A pushrod under a drone's wing or tail turns a control surface. This part is the lever on that surface.

Origin on the hinge line, which lies in the upper face; distances aft and down, mm.
- Pushrod pin: 2 across, at 4 aft and 21 down. Its fork has a gap of 2.3 and is 6.5 deep behind the pin.
- The surface is a hollow ABS wedge: flat top skin 0.5 thick, lower shell 0.5 thick, 7 to 9 deep in all at 19 aft. Its front wall slopes back, to about 9 aft at the bottom.
- The lower shell may be slotted; the top must stay smooth.
- Swing 25 degrees each way.
- Force along the pushrod: 39 N when the servo stalls, in both directions.
- No play, no creep at the pin; rain and sun.
- Four to an aircraft, 600 a year, the same for every surface.

The lever is flat, so I have it routed from 2 mm phenolic laminate, and the hole drilled. A laser would char the resin and give off poisonous fumes. A 2 mm cutter rounds the inner corners by 1 mm, which only strengthens them. The sheet is stiff, does not creep round a small pin as a soft plastic would, and fits the fork's 2.3 mm gap.

A tab 12 mm wide, from 13 to 25 mm aft, stands behind the sloping front wall. It passes through the lower shell and is glued both there and to the underside of the top skin. Held at two heights, it cannot rock, and the top stays smooth. But the thin shell gives only 12 mm² of glue along the tab's two faces. At 39 N and full swing these must hold about 150 N, which is over 12 MPa, and epoxy on ABS is good for only about 5 MPa. So I have a 3 mm fillet of epoxy laid along both faces of the tab, on the outside of the shell: its 72 mm² brings this down to about 2 MPa. The ABS is sanded bare for it, and the fillet is painted against the sun. The tab's end under the top skin must hold about 115 N the other way. Its own 24 mm² would bear nearly 5 MPa, with nothing in hand. So, with the surface upside down, enough thickened epoxy goes in through the slot before the tab to well up 2 mm along both its faces: that makes 72 mm² here too, and under 2 MPa. The model below is of the lever alone, without its glue.

From the tab the arm leans forward to the pin, 4 mm aft and 21 mm down. The eye has a radius of 4 mm, which turns freely in the 6.5 mm deep fork. Its hole is 2.05 mm, so the pin has hardly any play.

The weakest section is 6 mm wide, where the arm leaves the tab. With the pushrod parallel to the top skin, 39 N bends it with about 210 N mm. With the surface swung 25 degrees up, the lever grows from 5.4 to 9.3 mm and the moment to about 360 N mm, so 360 / 12 mm³ plus the direct pull gives about 32 MPa, still a modest stress for this sheet.

CAD program (CadQuery, mm):

```python
"""Control horn. Drawn flat: x aft from the hinge, y up."""

import cadquery as cq

BOND = 0.1  # glue line
FLAP_SKIN = 0.5
HORN_T, HORN_PIN, HORN_TAB = 2, (4, -21), (13, 25)  # epoxy on both faces of the tab: 3 mm fillets outside the shell, 2 mm down from the top skin
LINK_HOLE = 2.05

(front, rear), (y, z) = HORN_TAB, HORN_PIN
horn = (
    cq.Workplane("XY")
    .polyline([(front, -FLAP_SKIN - BOND / 2), (front, -13), (y - 1, z + 3.5), (y + 2, z - 3), (rear, -13), (rear, -FLAP_SKIN - BOND / 2)])
    .close()
    .extrude(HORN_T / 2, both=True)
    .union(cq.Workplane("XY").center(y, z).circle(4).extrude(HORN_T / 2, both=True))
    .faces(">Z")
    .workplane(origin=(y, z, 0))
    .hole(LINK_HOLE)
)

result = horn
```
